Round the mast's pan joint, a flat cable (18 mm wide, 0.8 thick) doubles back in a loop that rolls as the head pans ±171°. It needs a fixed outer wall to roll against, which also keeps fingers and dust out. Datum: the top of the fixed disc below; angles run anticlockwise seen from above.

Inside, a 76 mm hub turns; the loop wants about 10 mm between hub and wall. The hub's flange passes 22 mm above the disc. Outside, a stop pin sweeps round, its inner side 59 mm from the axis. The disc has three countersunk M3 holes on a 102 mm circle, at 110°, 230° and 350°. The cable comes in along the disc from the 90° side, centred 15 mm off the axis toward 0°, and is bonded to the wall's inner face where it enters.

A stop block's ear is screwed to the wall at 239°, with two M2.5 screws that stand 6 and 12 mm up and reach 5.5 mm into the wall, shaped to a 108 mm cylinder. Two a year.

The cable rolls along this wall at every pan and can slip on it, so the wall is acetal: it slides well and does not wear through the insulation. Glue hardly holds on plain acetal, though, so the first 20 mm of the inner face beyond the notch's 90° edge is roughened with abrasive paper when the ring is made, and primed for cyanoacrylate just before the cable is bonded in. The ring is turned from tube, and then the notch is milled.

The ring is 108 mm outside and 96 inside. That gives the loop its 10 mm and leaves 5 mm to the sweeping pin. The 6 mm wall has room for M3 threads in its lower edge, with 1.5 mm either side. It is 21.2 mm high, so 0.8 mm remains under the turning flange.

The cable enters through a notch 30 mm wide and 18.5 high, enough for its 18 mm when folded on edge. The notch stops short of the top: a 2.7 mm bridge keeps the ring closed.

Alone, the ring does not keep fingers and dust out: the cable leaves most of the notch open, and a finger in it is in the stop pin's path. Two more M2.5 threads through the wall, at 45° and 97° and 10 mm up, therefore take a 1 mm sheet cover bent round its outside. The cover is a piece of its own, asked of the mast's designer: it runs from 41° to 101°, with two 2.9 mm holes, starts 2.5 mm above the disc, to let the cable under it, and ends at the ring's top. With M2.5x6 button screws, whose heads are 1.4 mm high, 2.6 mm remains to the pin. The screws reach 5 mm into the 6 mm wall and so stay clear of the cable; the thread at 97° comes out behind the bonded cable and must be kept free of glue. Dust would still get in under the cover and over the ring: a bead of silicone across the cable must close the first gap, and a felt ring, 96 x 108 mm and 1 mm thick, stuck under the flange, the second. The felt is asked of the hub's designer.

Neither ring nor cover guards the stop pin, which sweeps outside them: it can crush a finger that reaches in between disc and flange. The pan drive's power must be off before a hand goes there.

Two M2.5 threads through the wall at 239° take the stop block's ear. Together with the disc screws, the ring keeps that block from turning.

CAD program (FreeCAD, mm):

```python
"""Pan band. The disc's top, from which heights are given, lies at z = 4 (PAN_DISC_T)."""

import math
import FreeCAD as App
import Part
from FreeCAD import Vector

Z = Vector(0, 0, 1)
PITCH = {2.5: 0.45, 3: 0.5, 4: 0.7, 5: 0.8, 6: 1.0}  # ISO coarse threads


def sind(a):
    return math.sin(math.radians(a))


def cosd(a):
    return math.cos(math.radians(a))


def polar(r, a, z=0):
    return Vector(r * cosd(a), r * sind(a), z)


def circle_of(d, count, z=0, start=0):
    return [polar(d / 2, start + 360 * k / count, z) for k in range(count)]


def shifted(spots, by):
    return [s + by for s in spots]


BAND_WALL = 6
PAN_DISC_T = 4
PAN_BAND_D = 108
PAN_BAND_SCREWS = circle_of(PAN_BAND_D - BAND_WALL, 3, 0, 110)
PAN_FLANGE_Z = 32
PAN_FLANGE_T = 6
PAN_STOP_AT = -107
PAN_STOP_EAR = 2.5
PAN_EAR_AT = -14
PAN_COVER_T, PAN_COVER_AT = 1, (45, 97)  # the notch's sheet cover, and where its screws stand
RIBBON_W = 18
RIBBON_GAP = 30


def drill(shape, spots, way, d, depth):
    return shape.cut([Part.makeCylinder(d / 2, depth, s, way) for s in spots])


def tap(shape, spots, way, m, reach):
    """Blind threads for screws that reach so far in."""
    thread = math.ceil(2 * (reach + 1.5 * PITCH[m]) + 0.2) / 2
    shape = drill(shape, spots, way, m, thread)
    return drill(shape, spots, way, m - PITCH[m], thread + 2 * PITCH[m])


def pan_ear_screws(angle=0):
    return [polar(PAN_BAND_D / 2 + PAN_STOP_EAR, angle + PAN_EAR_AT, PAN_DISC_T + z) for z in (6, 12)]


inside, top = PAN_BAND_D - 2 * BAND_WALL, PAN_FLANGE_Z - PAN_FLANGE_T - 0.8
base = Z * PAN_DISC_T
band = Part.makeCylinder(PAN_BAND_D / 2, top - PAN_DISC_T, base)
band = band.cut(Part.makeCylinder(inside / 2, top - PAN_DISC_T, base))
notch = Part.makeBox(RIBBON_GAP, PAN_BAND_D - 30, PAN_DISC_T + RIBBON_W + 0.5, Vector(0, 30, 0))
band = band.cut(notch)  # the flat cable comes in here
# From the notch's edge at x = 0, the first 20 mm of the inner face is roughened and primed for the cable's glue
for a in PAN_COVER_AT:
    band = drill(band, [polar(PAN_BAND_D / 2 + PAN_COVER_T, a, PAN_DISC_T + 10)], polar(-1, a), 2.5, 2 * BAND_WALL)
band = drill(band, pan_ear_screws(PAN_STOP_AT), polar(-1, PAN_STOP_AT + PAN_EAR_AT), 2.5, 2 * BAND_WALL)
band = tap(band, shifted(PAN_BAND_SCREWS, base), Z, 3, 6)

result = band
Part.show(result)
```
